This small hub carries the magnet ring of a motor encoder, and has to come off again for service. Take the ring's front face as datum; the sensor looks at its rear face.

The ring is 15 mm inside, 29 mm outside and 0.6 mm thick, brittle, and must run true at 5,000 rpm. The hollow steel shaft ends 2.2 mm behind the datum. It has an M13 × 0.5 thread for its last 2.9 mm, then a 12.98 mm pilot up to a shoulder 1.65 mm in front of the datum.

A fixed steel plate with a 16 mm hole begins 1.15 mm in front. A circuit board with a 15.6 mm hole begins 1.9 mm behind, and another rotating part 2.7 mm behind. Screw heads stand round it outside 36 mm diameter. The hub carries no load but the ring. 2,000 a year, dry.

Running true matters most, and a thread doesn't centre. So a plain 13 mm bore in front fits the shaft's pilot, and the thread behind it only pulls the hub against the shoulder. The hub's thread is 2.2 mm long, shorter than the shaft's, so it can't bottom first. Thread locker holds it and still lets it be unscrewed.

I turn it from 6061 bar, with ring seat, pilot and thread in one chucking so that they share an axis. Aluminium is non-magnetic and leaves the ring's field alone.

The sleeve is 14.96 mm outside, which leaves a glue film in the ring. It also passes the plate's hole with 0.5 mm to spare, and the board's with 0.3. A flange, 31 mm across and 0.8 mm thick, backs the whole ring and stays 0.35 mm from the plate. Two 2 mm half-round notches in its rim take a spanner at the ring's edge, so the aluminium bears the tightening torque and not the ring. The notches reach right in to the ring's edge, so the spanner's pins must be 1.8 mm, on a 31 mm circle: they then clear the brittle ring by 0.1 mm, where 2 mm pins would rub it.

CAD program (FreeCAD, mm):

```python
"""Motor hub."""

from math import cos, dist, radians, sin
import FreeCAD as App
import Part
from FreeCAD import Vector

lead_in = 0.3
edge = 0.2
glue_play = 0.04


def around(count, first=0):
    return [first + 360 * k / count for k in range(count)]


def polar(radius, angles):
    return [(radius * cos(radians(a)), radius * sin(radians(a))) for a in angles]


board_t = 1
standoff_h = 4
encoder_standoff_h = 5
brake_standoff_h = 6
interface_z = 4.2
drive_z = interface_z + board_t + standoff_h
encoder_z = drive_z + board_t + encoder_standoff_h
brake_z = encoder_z + board_t + brake_standoff_h
air_gap = 0.15  # in the brake, which lies in front of this hub
armature_t = 1
armature_z = brake_z - air_gap - armature_t
disc_t = 1
disc_z = armature_z - disc_t
shaft_step_z = disc_z - 0.3
shaft_end_z = 15.9
shaft_end_d = 13  # M13 x 0.5, then the hub's pilot
target_size = (15, 29)
target_t = 0.6
sensor_h = 0.9
sensor_gap = 0.4
motor_target_z = encoder_z + board_t + sensor_h + sensor_gap
carrier_t = 0.8
motor_hub_d = 31
spanner_d = 2  # notches for the spanner that tightens the hub; its pins are thinner
spanner_angles = around(2)


def corners(points):
    """(radius, height) points; a third number chamfers that corner."""
    out = []
    for k, (r, z, *cut) in enumerate(points):
        if not cut:
            out.append((r, z))
            continue
        for other in (points[k - 1], points[(k + 1) % len(points)]):
            share = cut[0] / dist((r, z), other[:2])
            out.append((r + (other[0] - r) * share, z + (other[1] - z) * share))
    return out


def half_section(points, base=0):
    """The face to revolve, with the piece's origin at height base."""
    outline = [Vector(r, 0, z - base) for r, z in corners(points)]
    return Part.Face(Part.makePolygon(outline + outline[:1]))


target_seat_d = target_size[0] - glue_play
motor_face_z = motor_target_z + target_t
motor_hub_section = [
    (shaft_end_d / 2, shaft_end_z), (target_seat_d / 2, shaft_end_z, lead_in), (target_seat_d / 2, motor_face_z), (motor_hub_d / 2, motor_face_z, edge),
    (motor_hub_d / 2, motor_face_z + carrier_t, edge), (target_seat_d / 2, motor_face_z + carrier_t), (target_seat_d / 2, shaft_step_z),
    (shaft_end_d / 2, shaft_step_z, edge)]
spanner_r = (target_size[1] + spanner_d) / 2

hub = half_section(motor_hub_section, motor_face_z).revolve(Vector(0, 0, 0), Vector(0, 0, 1), 360)
for x, y in polar(spanner_r, spanner_angles):
    hub = hub.cut(Part.makeCylinder(spanner_d / 2, 3 * carrier_t, Vector(x, y, -carrier_t)))

result = hub
Part.show(result)
```
